A bar robot's cast base has a service opening in its floor, through which technicians reach a belt and a motor; we need the lid for it, 40 a year. Measured from the opening's centre, the window is 200 × 109 mm and lies in a recess of 231 × 141 mm with 12 mm corners, 3.3 mm deep, with M4 threads at (±30, ±63.5), (±90, ±63.5) and (±109, 0). A soft gasket round the window, in a step of its own 4 mm wide and 2 mm deeper than the recess, pushes back on the lid, drips and damp reach it from below, and nothing may stand out past the recess, because the base's foot is bolted flat to a frame.

A flat plate does the whole job, so it is laser cut from 5052-H32 sheet, which stands the damp bare, and countersunk. At 230 × 140 mm it has half a millimetre of play on each side of the recess.

The sheet is 3.04 mm thick. That leaves it 0.26 mm below the foot's face, and still takes a countersink 2.2 mm deep with 0.8 mm of straight hole under it. The ten M4 heads therefore sit flush, where button heads would stand out.

The screws stand 60 mm apart along the long sides and about 66 mm round the corners. Their pull is spread round the whole gasket, so the plate needs no ribs or folded rim. The countersinks keep at least 1.5 mm of metal to the edge.

The part in CadQuery (millimetres):

```python
"""Hatch, drawn upside down about the opening's centre: z = 0 lies on the recess's floor, and the countersunk face, on top here, looks down when fitted."""

import cadquery as cq

CLEARANCE = {2.5: 2.9, 3: 3.4, 4: 4.5, 5: 5.5, 6: 6.6, 8: 9, 10: 11}
SUNK_HEAD = 2.24  # ISO 10642 head, in thread diameters
PANEL_THICK = 3.04
HATCH = (230, 140)
HATCH_BOLTS = [*((x, y) for x in (-90, -30, 30, 90) for y in (-63.5, 63.5)), (-109, 0), (109, 0)]

hatch = (
    cq.Workplane("XY")
    .box(*HATCH, PANEL_THICK, centered=(True, True, False))
    .edges("|Z")
    .fillet(12)
    .faces(">Z")
    .workplane(origin=(0, 0, PANEL_THICK))
    .pushPoints(HATCH_BOLTS)
    .cskHole(CLEARANCE[4], SUNK_HEAD * 4, 90)
)

result = hatch
```
